The upper bearing of a small rotary table must be held down in its housing. Heights in mm from the housing's top face.

- Bearing: 32 outside, in a seat of that size; its top lies 1.0 below the face, and it may be 0.12 narrower than nominal. Its outer ring is 24.3 inside and must be clamped without play.
- Its inner ring, 23.8 outside, and the table's 23 mm neck turn and must not be touched.
- The table, 45 across, turns above, its underside at 5.0. A degree scale on its rim needs a mark to read against, visible from all four sides.
- Fixing: four M3 x 8 pan-head screws, heads 5.6 x 2.4, on radius 19 at 45° to the housing's sides.
- Counterbores for the housing's mounting screws begin 24.5 from the axis.
- The table may be pulled with 74 N.
- The part's rim is also a register, 46 h9, for centring a mating part on the table's axis.

10,000 a year.

Clamping is the point, so the flange must never reach the housing first. A 1.2 mm spigot presses on the outer ring and holds the flange 0.2 mm off the face. Even a ring 0.12 mm narrow is still gripped.

The spigot is 31.97 mm across to enter the bearing's seat, and the 28 mm bore leaves about 1.7 mm of contact on the outer ring while clearing the neck by 2.5 mm all round. The flange is 4.3 mm thick, so its top is 0.5 mm below the table. Counterbores 2.5 mm deep sink the screw heads by 0.1 mm and leave 1.8 mm under them.

At 46 mm the rim shows 0.5 mm beyond the table and stays 1.5 mm from the mounting counterbores. Four shallow notches in it are the reading marks. As a register the rim is centred by the spigot, whose 0.03 mm of play in the seat lets it sit about 0.015 mm off the axis, so the two are turned in one clamping. All main faces are round, so it is turned from 6061-T6 tube, with little metal cut from the middle, then drilled, notched and anodised.

The model, in build123d:

```python
"""Bearing retainer. Its flange's underside is z = 0; the spigot under it clamps the upper bearing's outer ring."""

import math
from build123d import *

EDGE = 0.3  # broken edges and small lead-ins
LEAD_IN = 0.5
BODY_H = 34
UPPER_OD = 32
UPPER_W = 7
UPPER_Z = 26
RETAINER_D, RETAINER_TOP = 46, BODY_H + 4.5  # h9 register
RETAINER_NIP = 0.2  # the flange stands off the body, so the spigot clamps even a ring that is 0.12 narrow (ISO 492)
RETAINER_Z = BODY_H + RETAINER_NIP
RETAINER_H = RETAINER_TOP - RETAINER_Z
RETAINER_SPIGOT_L = RETAINER_Z - UPPER_Z - UPPER_W
RETAINER_BORE = 28
SLIP = 0.03  # play of a spigot in its seat
RETAINER_SCREW_R = 19
RETAINER_CBORE_D, RETAINER_CBORE_DEPTH = 6, 2.5
M3_CLEAR = 3.4
INDEX_D, INDEX_DEPTH = 1.5, 0.3
UP, DOWN = (Align.CENTER, Align.CENTER, Align.MIN), (Align.CENTER, Align.CENTER, Align.MAX)


def polar(radius, angle):
    return radius * math.cos(math.radians(angle)), radius * math.sin(math.radians(angle))


RETAINER_SCREW_POINTS = [polar(RETAINER_SCREW_R, 45 + 90 * k) for k in range(4)]
INDEX_POINTS = [polar(RETAINER_D / 2 + INDEX_D / 2 - INDEX_DEPTH, 90 * k) for k in range(4)]


def rims(part, z, *diameters):
    """The circular edges of these diameters at height z."""
    return [e for e in part.edges().filter_by(GeomType.CIRCLE) if abs(e.arc_center.Z - z) < 1e-4 and abs(e.normal().Z) > 0.99 and any(abs(2 * e.radius - d) < 1e-4 for d in diameters)]


with BuildPart() as ring:
    Cylinder(RETAINER_D / 2, RETAINER_H, align=UP)
    Cylinder((UPPER_OD - SLIP) / 2, RETAINER_SPIGOT_L, align=DOWN)
    with Locations((0, 0, RETAINER_H)):
        Hole(RETAINER_BORE / 2)
    chamfer(rims(ring, RETAINER_H, RETAINER_D), LEAD_IN)
    chamfer(rims(ring, RETAINER_H, RETAINER_BORE) + rims(ring, -RETAINER_SPIGOT_L, UPPER_OD - SLIP), EDGE)
    with Locations(*[(*at, RETAINER_H) for at in RETAINER_SCREW_POINTS]):
        CounterBoreHole(M3_CLEAR / 2, RETAINER_CBORE_D / 2, RETAINER_CBORE_DEPTH)
    with Locations(*INDEX_POINTS):
        Cylinder(INDEX_D / 2, RETAINER_H, align=UP, mode=Mode.SUBTRACT)

result = ring.part
```
